- Job: in a delivery robot's removable upper module, join two deck posts to two bolts that hold the module on the base. One such part works on each side.
- Datum: midway between the two M6 bolts, which stand at y = -180 and +180. Inboard is -x.
- Posts: 20 mm square, at x = -15, y = -113 and +107, each held by an M6 screw from below.
- A key guide with a round foot of 28 mm is bonded on top, round each bolt.
- A 12 mm locating pin, turned to 11.8, rises at x = 0, y = +62. The 2 mm sheet floor below does the locating, so this part must not touch the pin.
- Load: a push of 180 N from any side on the cargo box, 400 mm above, shared with the opposite side. Opposite posts are 250 apart.
- Dry, inside a hood. 24 a year, left and right.

The posts and bolts don't line up, and 2 mm sheet can't carry the moment between them. A flat bar can. I take 6061, 40 x 10 mm, sawn to 392 and drilled.

The width follows from the neighbours: the posts' inner faces lie 25 inboard of the bolt line, and the guides' feet reach 14 outboard. Forty covers both with 1 to spare. The length leaves 16 beyond each bolt, enough for the same feet.

A sideways push gives 180 x 0.4 = 72 N m, so one rail is lifted by 288 N, 144 N a post. Over 73 mm to the bolt that makes 10.5 N m. The weakest section is at the pin: (40 - 15) x 10² / 6 = 417 mm³, hence 25 MPa, far below what the alloy bears.

The pin's hole is 15, which leaves 1.6 all round. All holes go straight through without counterbores, so the same part turned over serves the other side.

CAD program (CadQuery, mm):

```python
"""Foot rail. Takes the moments of two posts to two of the module's bolts. The right one is the left one turned over.
The origin is the middle of the bar's underside, 5 inboard of the bolt line, so the bolts stand at x = 5.
The places below are the robot's; FOOT_RAIL_AT is this origin among them."""

import cadquery as cq

SIDES = (1, -1)
CLEAR = {3: 3.4, 4: 4.5, 5: 5.5, 6: 6.6, 8: 8.4, 12: 12.5}  # clearance holes


def paired(*spots):
    """Each spot on the left, and its mirror image on the right."""
    return [(side * x, *rest) for side in SIDES for x, *rest in spots]


MODULE_BOLTS, MODULE_PINS = paired((140, -352), (140, 8)), paired((140, -110))  # four M6 on 360 x 280; two pins off the middle, so the module fits one way only
LOCATOR_D = 12
MODULE_POST_X = 125
BOX_RAIL_Y = (-285, -65)
FOOT_RAIL = (40, 392, 10)
FOOT_RAIL_AT = (135, -172)

MODULE_POSTS = paired(*[(MODULE_POST_X, y) for y in BOX_RAIL_Y])
FOOT_RAIL_HOLES = [(d, [(x - FOOT_RAIL_AT[0], y - FOOT_RAIL_AT[1]) for x, y in spots if x > 0])
                   for d, spots in ((CLEAR[6], MODULE_POSTS + MODULE_BOLTS), (LOCATOR_D + 3, MODULE_PINS))]

width, length, height = FOOT_RAIL
part = cq.Workplane("XY").box(width, length, height, centered=(True, True, False))
for d, spots in FOOT_RAIL_HOLES:
    part = part.faces(">Z").workplane(origin=(0, 0, height)).pushPoints(spots).hole(d)

result = part
```
